Needle positioners move a probe needle on three small slides. Each slide has one such fine screw, six per station and 720 a year. Distances run from the thrust face under the screw's head.

- Drive: the head sits in a 6 mm hole, 10 mm deep, in a knob, or in the 6 mm bore of a gear. It must turn with it without a set screw.
- A wall with a 4.05 mm hole stands from 0.8 to 4 mm, with a 0.8 mm PTFE washer on each side. A wave spring and a shim follow, up to 6.3 mm.
- A retaining clip, 0.6 mm thick, for a 3.2 mm groove holds this stack under 12 N.
- Brass nut: M4 x 0.5, 8 mm long, its middle at 28 mm and moving 6.35 mm each way. At least 5 mm of thread must always engage.
- A coil spring pushes clip and nut apart with 7 to 25 N.
- The nut is in place first, out of sight, when the screw is pushed in.

Half a millimetre a turn gives fine needle travel, and the nut's thread sets it: M4 x 0.5. The screw is turned, threaded and knurled from stainless steel 303, which runs in brass without seizing.

The head is 9 mm long and knurled to 6.03 mm. Pressed into the 6 mm hole, it turns with knob or gear and needs no set screw. Its shoulder is the thrust face.

The shank is 4 mm thick and runs in the wall's 4.05 mm hole. The clip's groove is 3.2 mm in diameter and lies from 6.25 to 6.9 mm, 0.05 mm wider than the clip. This is the weakest loaded section, and a pull of 25 N on its 8 mm² is 3.1 MPa.

The thread runs from 12 to 36 mm. With the nut at its far end, from 30.35 mm on, 5.65 mm still engage.

A plain pilot, 3 mm thick and 2 mm long, ends the screw. It enters the nut before the thread does and lines the two up unseen.

The part in OpenSCAD (millimetres):

```openscad
// Positioner screw.

$fn = 96;

fine_thread = 4;
fine_wall = 4;
fine_length = 38;
fine_head = [6, 9];
fine_pilot = [3, 2];
clip = [3.2, 7, 0.6];
end_play = 0.05;
thrust_washer = [4.3, 9, 0.8];
screw_wave = [4.4, 5.8, 1];
clip_shim = [4, 8, 0.5];
screw_wave_z = fine_wall + thrust_washer[2];
clip_z = screw_wave_z + screw_wave[2] + clip_shim[2];
probe_spring_z = clip_z + clip[2];
clip_groove = [probe_spring_z - clip[2] - end_play, probe_spring_z];

// A cylinder along the z axis.
module boss(d, z0, z1) {
    translate([0, 0, z0])
        cylinder(d = d, h = z1 - z0);
}

// A ring about z, width to each side of the diameter.
module groove(radius, width, z0, z1) {
    rotate_extrude()
        translate([radius - width / 2, z0])
            square([width, z1 - z0]);
}

module screw() {
    difference() {
        union() {
            boss(fine_thread, 0, fine_length - fine_pilot[1]);
            boss(fine_pilot[0], 0, fine_length);
            boss(fine_head[0] + 0.03, -fine_head[1], 0);  // knurled, pressed into the knob
        }
        groove(fine_thread / 2, fine_thread - clip[0], clip_groove[0], clip_groove[1]);
    }
}

screw();
```
